One of a sideboard's feet, this part carries about 570 N and must stand 250 N from any side when it catches on the floor. Take the middle of its top, against the case, as datum, with x outward along the cabinet. A long rail, 50 high and 22 thick, comes from the inside, centred on y 0, with its shoulder at x -12; its tenon is 8 thick, 26 long and 40 high, flush with the rail's lower edge. A second rail of the same section butts against it at y -16, centred on x 3, with two 10 mm dowels, 19 and 41 below the top, that enter 28 mm and pass through the tenon. Under the foot goes a plastic glide of 26 mm diameter, its seat 179 below the top and centred 18.8 further out, held by a 3.5 mm screw. The yearly batch is 1,000.

The foot lies 18.8 mm outside the top over a height of 179, so the leg leans by 6°. It is turned from oak, about 40 mm thick at the top and 45 at the foot, then sawn level at both ends. The foot's edge is rounded to 6 mm and still leaves a flat wider than the glide.

A round, leaning leg gives a rail's shoulder nothing to sit on, so the top 50 mm gets two flat upright seats at right angles, one for each rail. The mortise is 8.2 wide and 26.5 deep, with squared ends so that the tenon fills it; about 6 mm of wood remains outside it. The dowel holes cross the mortise, so the dowels lock the tenon as well as holding the second rail. Seats and holes are cut with the leg held in soft jaws.

The part in CadQuery (millimetres):

```python
"""Leg B."""

from math import cos, radians, tan
import cadquery as cq

CLEARANCE = 185
FIT = 0.2  # play of a glued joint
PILOT_D = 2.5
PILOT = 16.5
LEG_TOP_D = 40
LEG_FOOT_D = 45
FOOT_R = 6
SPLAY = 6
RAIL_H = 50
LONG_SEAT = 12
GLIDE_H = 6
END_SEAT = 16
END_RAIL_OUT = 3
TENON_L, TENON_H, TENON_T, END_PLAY = 26, 40, 8, 0.5  # the long rail's tenon, flush with its lower edge
PEG_D = 10
PEG_IN_LEG = 28
PEG_DROPS = (19, 41)
LEG_H, MORTISE = CLEARANCE - GLIDE_H, TENON_L + END_PLAY
FOOT_X = LEG_H * tan(radians(SPLAY))


def leg(hand):
    """Splayed toward +x from the middle of its top; the end rail meets it on the side of hand."""
    length = LEG_H / cos(radians(SPLAY))
    spare = (LEG_FOOT_D - LEG_TOP_D) / 2 / length * FOOT_R
    post = (
        cq.Workplane("XZ")
        .polyline([
            (0, -length - FOOT_R),
            (LEG_FOOT_D / 2 + spare, -length - FOOT_R),
            (LEG_TOP_D / 2 - spare, FOOT_R),
            (0, FOOT_R),
        ])
        .close()
        .revolve(360, (0, 0), (0, 1))
        .rotate((0, 0, 0), (0, 1, 0), -SPLAY)
    )
    level = cq.Workplane("XY", origin=(0, 0, -LEG_H)).box(
        4 * LEG_FOOT_D, 4 * LEG_FOOT_D, LEG_H, centered=(True, True, False)
    )
    post = post.intersect(level).edges("<Z").fillet(FOOT_R)

    long_seat = cq.Workplane("XY", origin=(-LONG_SEAT - LEG_FOOT_D / 2, 0, -RAIL_H / 2)).box(
        LEG_FOOT_D, LEG_FOOT_D, RAIL_H
    )
    end_seat = cq.Workplane(
        "XY", origin=(END_RAIL_OUT, hand * (END_SEAT + LEG_FOOT_D / 2), -RAIL_H / 2)
    ).box(LEG_FOOT_D, LEG_FOOT_D, RAIL_H)
    mortise = cq.Workplane("XY", origin=(-LONG_SEAT, 0, -RAIL_H)).box(
        MORTISE, TENON_T + FIT, TENON_H + FIT, centered=(False, True, False)
    )
    pegs = (
        cq.Workplane(cq.Plane((END_RAIL_OUT, hand * END_SEAT, 0), (0, 0, -1), (0, -hand, 0)))
        .pushPoints([(drop, 0) for drop in PEG_DROPS])
        .circle(PEG_D / 2)
        .extrude(PEG_IN_LEG + END_PLAY)
    )
    pilot = (
        cq.Workplane("XY", origin=(FOOT_X, 0, -LEG_H))
        .circle(PILOT_D / 2)
        .extrude(PILOT + GLIDE_H)
    )
    return post.cut(long_seat).cut(end_seat).cut(mortise).cut(pegs).cut(pilot)


result = leg(-1)
```
